For a leg joint's drive we need the shaft between motor and reducer. Distances run from its reducer end.

- Reducer input, 0 to 13 mm: bore 10 mm with a flat 4.02 mm from the axis. An M4 screw from the end reaches 7 mm in.
- Bearings, bore 12 mm: one at 16.5 to 22.5 mm, one at 44 to 49 mm. A 25 N spring pushes the second towards the reducer, and the shaft must pass that on to the first.
- Rotor ring: bore 30 mm, at 27 to 40 mm, bonded on.
- Encoder magnet, 6 mm across and 3 mm long, its face at 50.5 mm.
- The stator's bore is 43 mm.

Torque is 0.74 N·m, 1.48 N·m at peak, at up to 3,500 rpm. The drive rides on the patient's leg, so grams count. 240 a year.

Peak torque stresses the 10 mm stub, with its flat, to only about 10 MPa, so weight picks the material. In 7075-T6 the shaft is about 41 g; in steel it would be about 113 g.

It is turned from bar, then held in a collet on its own rotor seat for the other end, which keeps the diameters true to each other. The stub is 9.98 mm, with a milled flat 4 mm from the axis and an M4 thread 8.5 mm deep. Both journals are 12.01 mm, a light press.

Shoulders of 14.5 mm at 22.5 and 44 mm face the two bearings, so the spring's push runs through the shaft from one to the other. The rotor seat is 29.96 mm, which leaves a film for the adhesive, and a 33 mm collar stops the ring at 27 mm. A 2.5 mm pocket in the far end centres the magnet and leaves it 0.5 mm proud.

The part in build123d (millimetres):

```python
"""Rotor shaft. Its reducer end, from which the brief's distances run, lies at z = 42, and +Z runs from there to the magnet."""

from build123d import *

PRESS = 0.01
INPUT_D = 10
INPUT_FLAT = 4
ROTOR_BORE = 30
ROTOR_ZS = (69, 82)
B6901 = (12, 24, 6)
BEARING_ZS, SHAFT_ZS, SHAFT_SHOULDER = (58.5, 86), (42, 92), 14.5
MAGNET_D = 6
MAGNET_L = 3
PITCH = {3: 0.5, 4: 0.7, 5: 0.8, 6: 1, 8: 1.25, 10: 1.5, 12: 1.75}
CORE = {3: 2.5, 4: 3.3, 5: 4.2, 6: 5, 8: 6.8, 10: 8.5, 12: 10.2}
LEAD_IN = 0.5
Z = Vector(0, 0, 1)
UP = (Align.CENTER, Align.CENTER, Align.MIN)


def along(point, way):
    """A place at the point whose +Z runs that way."""
    return Plane(point, z_dir=way).location


def rod(d, length, way, points, mode=Mode.ADD):
    with Locations(*[along(p, way) for p in points]):
        Cylinder(d / 2, length, align=UP, mode=mode)


def block(xs, ys, zs, mode=Mode.ADD):
    with Locations([tuple((a + b) / 2 for a, b in (xs, ys, zs))]):
        Box(*(abs(b - a) for a, b in (xs, ys, zs)), mode=mode)


def cone(d, inner, way, points):
    """A 90 degree mouth from d down to the hole."""
    with Locations(*[along(p, way) for p in points]):
        Cone(d / 2, inner / 2, (d - inner) / 2, align=UP, mode=Mode.SUBTRACT)


def hole(d, depth, way, points, lead=0):
    rod(d, depth, way, points, Mode.SUBTRACT)
    if lead:
        cone(d + 2 * lead, d, way, points)


def tapped(d, depth, way, points, blind=True):
    hole(d, depth, way, points)
    if blind:
        hole(CORE[d], depth + 2 * PITCH[d], way, points)


def outline(corners, plane=Plane.XY):
    """A face from corners (u, v) or (u, v, radius)."""
    with BuildSketch(plane) as sketch:
        Polygon(*[c[:2] for c in corners], align=None)
        for u, v, r in (c for c in corners if len(c) > 2 and c[2]):
            fillet(sketch.vertices().sort_by_distance((u, v, 0))[0], r)
    return sketch.sketch


def turned(corners):
    """Revolves corners (diameter, z) about Z."""
    revolve(outline([(d / 2, z) for d, z in corners], Plane.XZ), Axis.Z)


def shaft_section():
    (low, high), (first, second), (r0, r1) = SHAFT_ZS, BEARING_ZS, ROTOR_ZS
    stub, journal, seat, shoulder = INPUT_D - 0.02, B6901[0] + PRESS, ROTOR_BORE - 0.04, first + B6901[2]
    return [(0, low), (stub - 1, low), (stub, low + LEAD_IN), (stub, first - 2), (journal - 1, first - 2), (journal, first - 1.5), (journal, shoulder), (SHAFT_SHOULDER, shoulder), (SHAFT_SHOULDER, r0 - 2), (ROTOR_BORE + 3, r0 - 2),
            (ROTOR_BORE + 3, r0), (seat, r0), (seat, r1 - LEAD_IN), (seat - 1, r1), (SHAFT_SHOULDER, r1), (SHAFT_SHOULDER, second), (journal, second), (journal, high - LEAD_IN), (journal - 1, high), (0, high)]


(low, high), first = SHAFT_ZS, BEARING_ZS[0]
with BuildPart() as part:
    turned(shaft_section())
    block((INPUT_FLAT, INPUT_D), (-INPUT_D, INPUT_D), (low, first - 3), Mode.SUBTRACT)
    tapped(4, 8.5, Z, [(0, 0, low)])
    hole(MAGNET_D + 0.05, MAGNET_L - 0.5, -Z, [(0, 0, high)])

result = part.part
```
